Zero is the upper rim of a Kovar sleeve, 4.5 mm inside and 5.2 outside, which reaches down to -6.6 through a grounded header. Your part stands in that sleeve and carries a Kovar cap of the same bore and outside, 3.3 deep inside. A 1.3 mm thermocouple wire runs down the axis and is sealed in the cap.

The insulator must keep cap and wire electrically apart from the sleeve: 500 megohm at 250 V, with at least 3.5 mm of clean surface between the two rims. The cap's rim may stand up to 5 mm high. Below, the wire must be kept central until it is well clear of the header; stay above -12.

Both metal parts are brazed on at about 830 °C. The bore sees ultra-high vacuum, and the outside air at 1 bar. Bakeout is at 400 °C. We need 4,800 a year.

Alumina insulates, stands the braze and outgasses little. The blank is pressed isostatically, turned green and fired. Only the two seats need grinding, because only they must fit metal.

Each seat is 4.4 across and 3 long, which leaves 0.05 a side in the 4.5 bores for metallising, nickel and filler. Between them a band 5.0 across stands proud. Its shoulders rest on the sleeve's rim and carry the cap's, so the stack sets its own height. The band is 4.1 long and stays bare, above the 3.5 asked.

The upper seat ends 0.3 short of the cap's inner floor, so the rim always seats first. Downward a tail 3.6 across runs to -10.4, which is 3.8 beyond the header. It clears the sleeve by 0.45 a side. The 1.5 bore guides the wire with 0.1 a side and lets gas out to the vacuum. Its ends have 0.3 chamfers to help threading.

The part in FreeCAD (millimetres):

```python
"""Insulator. The bare band stands on z = 0, with a metallised seat at either side of it."""

import FreeCAD as App
import Part
from FreeCAD import Vector

BREAK = 0.3
SLEEVE_TOP = 5.4
BAND_D, BAND_TOP = 5, 9.5
INSULATOR_SEAT = 4.4  # as ground, with room for the metallising and the filler
FOOT_LAP = 3
CAP_LAP = 3
TAIL_D, TAIL_Z, INSULATOR_BORE = 3.6, -5, 1.5  # the insulator's tail guides the wire
stock = 0

bore, seat, band = INSULATOR_BORE / 2, INSULATOR_SEAT / 2 + stock, BAND_TOP - SLEEVE_TOP
end, top = TAIL_Z - SLEEVE_TOP, band + CAP_LAP
seat_break = BREAK + stock

section = [
    (bore, end + BREAK), (bore + BREAK, end),
    (TAIL_D / 2, end), (TAIL_D / 2, -FOOT_LAP),
    (seat - seat_break, -FOOT_LAP), (seat, -FOOT_LAP + seat_break),
    (seat, 0), (BAND_D / 2, 0), (BAND_D / 2, band), (seat, band),
    (seat, top - seat_break), (seat - seat_break, top),
    (bore + BREAK, top), (bore, top - BREAK),
]
points = [Vector(x, 0, z) for x, z in section]
profile = Part.Face(Part.makePolygon(points + points[:1]))
insulator = profile.revolve(Vector(0, 0, 0), Vector(0, 0, 1), 360)

result = insulator
Part.show(result)
```
